An air cylinder swings a robot's frame through this lever. The fitter sets the angle by moving the cylinder's pin.

Datum: the shaft axis at the frame bracket's front face; x forward, y across, z up.
- Shaft 25 mm with an 8 mm key on top. Its head, 35.8 mm across and 5 mm thick, closes the stack in front.
- Two 8 mm dowels stand 16 mm out of the bracket at y = ±20.5 and carry the torque.
- The cylinder's foot lies 335 mm below the shaft. With the frame upright, the 10 mm pin stays 286.5 mm from the foot, at any lean from 9.6° to 21°, on either side. It must not pass 9.6°.
- The pin's 28 mm spacer bears at x = 31, a 21 mm washer in front.
- Rod force: up to 880 N either way, at full swing nearly along the pin's path of adjustment.
- Above z = 18 a bar stands at x = 44.
- 600 a year.

The cylinder's geometry gives the main shape: two 10.6 mm slots on an arc of 286.5 mm about its foot. Sliding the pin then changes the swing without tilting the upright frame. The solid land between the slots stops the pin at 9.6°.

A long hub with a wide, flat arm would waste much of a milled block, so it is sand cast in A356, hub up. The arm is 12 mm thick, from x = 31 to 43, which clears the bar by 1 mm. Pockets 4 mm deep lighten it but stay clear of the washer's seat, because at full swing the pin is held by clamping friction.

The mould parts at the arm's rear face. Straight walls, 12 mm high at the arm's edges and 4 mm in the pockets, would drag on the sand as the pattern is drawn. So the edges have 2°, widening towards the hub, which takes 0.4 mm off them at the front, and the pockets have 2°, widening to the front. A sharp corner at the foot of the hub would invite cracks as the metal shrinks, so it has a 3 mm fillet. Over the top the arm stands out 4 mm beyond the hub, because a ledge of 1 mm would have no room for that fillet.

The largest torque is 880 N × 123 mm = 108 N m. On dowels 41 mm apart that is 2.6 kN each, about 21 MPa on the holes. These are 8.03 mm, and are cut in one set-up with the bore, so both dowels carry.

The part in CadQuery (millimetres):

```python
"""Crank. A slot for each side. The land between them stops the pin at the setting for 90 degrees."""

import math
import cadquery as cq

SIDES = (-1, 1)
PLATEN_Z = 12
SWING_Z = PLATEN_Z + 450
PEDESTAL_H = 76
RING_T = 8
POST_FLANGE = 10
INDEX_T = 6
RING_Z = PLATEN_Z + PEDESTAL_H
POST_Z = RING_Z + RING_T
COLUMN_Z = POST_Z + POST_FLANGE + INDEX_T
PIVOT_H = 15
SHAFT_D = 25
KEY_W = 8
HUB_DOWEL_Y, HUB_DOWEL_D, HUB_DOWEL_L = 20.5, 8, 32
HUB_DOWEL_PLAY = 0.03
KEYWAY_TOP = SHAFT_D / 2 + 3.3
PIN_BEARING = (10, 30, 9)  # 6200
PIVOT_Z = COLUMN_Z + PIVOT_H
CRANK_PIN = (-87, -62)  # y and z from the swing axis; as delivered it is set for 57 degrees to the near side
CRANK_BACK, CRANK_FRONT, CRANK_HUB = 98, 110, 60
CRANK_SLOT, CRANK_POCKET_DEPTH = 10.6, 4
CRANK_POCKET = [(12, -33), (98, -49), (34, 4)]
CRANK_DRAFT, CRANK_FILLET, CRANK_LEDGE = 2, 3, 4  # degrees; at the hub's foot; how far the arm stands out over the top of the hub, with room for the fillet
CRANK_SPREAD, FULL_SWING_LEAN = 21, 9.6  # the cylinder's lean with the pin at a slot's outer end (49 degrees of swing) and at its inner end (90)
PIN_REACH = math.hypot(CRANK_PIN[0], SWING_Z + CRANK_PIN[1] - PIVOT_Z)
RAIL_X = 67
SHAFT_HEAD = 5
LEAD_IN = 0.5


def crank_point(lean, reach=PIN_REACH):
    """A point on an arc about the cylinder's foot: sliding the pin along it sets the swing, and the frame stays upright."""
    a = math.radians(lean)
    return reach * math.sin(a), PIVOT_Z - SWING_Z + reach * math.cos(a)


def crank_outline(x, grow=0):
    hub, end = CRANK_HUB / 2 + CRANK_LEDGE + grow, 17 + grow
    reach = PIN_REACH - 17.2 - grow
    y, z = crank_point(CRANK_SPREAD)
    # direction from the circles' centres to the line that touches both
    a = math.atan2(z, y) + math.acos((hub - end) / math.hypot(y, z))
    mid = (a - math.pi / 2) / 2
    touch_y, touch_z = y + end * math.cos(a), z + end * math.sin(a)
    mid_y, mid_z = y + end * math.cos(mid), z + end * math.sin(mid)
    hub_y, hub_z = hub * math.cos(a), hub * math.sin(a)
    low = z - end
    corner = math.sqrt(reach**2 - (low - PIVOT_Z + SWING_Z) ** 2)
    return (
        cq.Workplane("YZ", origin=(x, 0, 0))
        .moveTo(corner, low)
        .lineTo(y, low)
        .threePointArc((mid_y, mid_z), (touch_y, touch_z))
        .lineTo(hub_y, hub_z)
        .threePointArc((0, hub), (-hub_y, hub_z))
        .lineTo(-touch_y, touch_z)
        .threePointArc((-mid_y, mid_z), (-y, low))
        .lineTo(-corner, low)
        .threePointArc(crank_point(0, reach), (corner, low))
        .close()
        .val()
    )


def crank_slot(start, end, length):
    """A slot along the pin's arc, between two leans."""
    middle = (start + end) / 2
    outer, inner = PIN_REACH + CRANK_SLOT / 2, PIN_REACH - CRANK_SLOT / 2
    return (
        cq.Workplane("YZ", origin=(back, 0, 0))
        .moveTo(*crank_point(start, outer))
        .threePointArc(crank_point(middle, outer), crank_point(end, outer))
        .tangentArcPoint(crank_point(end, inner), relative=False)
        .threePointArc(crank_point(middle, inner), crank_point(start, inner))
        .tangentArcPoint(crank_point(start, outer), relative=False)
        .close()
        .extrude(length)
    )


def has_radius(r):
    return lambda e: abs(e.radius() - r) < 0.001


back, front = CRANK_BACK - RAIL_X, CRANK_FRONT - RAIL_X
play = math.degrees((CRANK_SLOT - PIN_BEARING[0]) / 2 / PIN_REACH)
narrowing = (front - back) * math.tan(math.radians(CRANK_DRAFT))

# the mould parts at the arm's rear face, so the arm is widest there
arm = cq.Solid.makeLoft([crank_outline(back), crank_outline(front, -narrowing)], True)
hub = cq.Solid.makeCone(CRANK_HUB / 2 - 1, CRANK_HUB / 2, back, cq.Vector(0, 0, 0), cq.Vector(1, 0, 0))
part = cq.Workplane(obj=arm).union(cq.Workplane(obj=hub))
part = part.edges("%CIRCLE").filter(has_radius(CRANK_HUB / 2)).fillet(CRANK_FILLET)

for s in SIDES:
    part = part.cut(crank_slot(s * (FULL_SWING_LEAN + play), s * (CRANK_SPREAD - play), front - back))

# they leave ribs along the edges and round the slots
pocket = (
    cq.Workplane("YZ", origin=(front, 0, 0))
    .placeSketch(cq.Sketch().polygon(CRANK_POCKET + CRANK_POCKET[:1]).vertices().fillet(5.5))
    .extrude(-CRANK_POCKET_DEPTH, taper=CRANK_DRAFT)
)
part = part.cut(pocket).cut(pocket.mirror("XZ"))

# seat for the shaft's head, and the bore with a lead-in at both ends
part = part.cut(cq.Workplane("YZ", origin=(front, 0, 0)).circle(36.5 / 2).extrude(-SHAFT_HEAD))
part = part.cut(cq.Workplane("YZ").circle(SHAFT_D / 2).extrude(front))
part = part.edges("%CIRCLE").filter(has_radius(SHAFT_D / 2)).chamfer(LEAD_IN)

# DIN 6885 keyway in a hub on the swing shaft, on top
part = part.cut(
    cq.Workplane("XY").box(front - SHAFT_HEAD, KEY_W, KEYWAY_TOP, centered=(False, True, False))
)

dowel_r = (HUB_DOWEL_D + HUB_DOWEL_PLAY) / 2
part = part.cut(
    cq.Workplane("YZ")
    .pushPoints([(s * HUB_DOWEL_Y, 0) for s in SIDES])
    .circle(dowel_r)
    .extrude(HUB_DOWEL_L / 2 + 1)
)
part = part.faces("<X").edges("%CIRCLE").filter(has_radius(dowel_r)).chamfer(LEAD_IN)

result = part
```
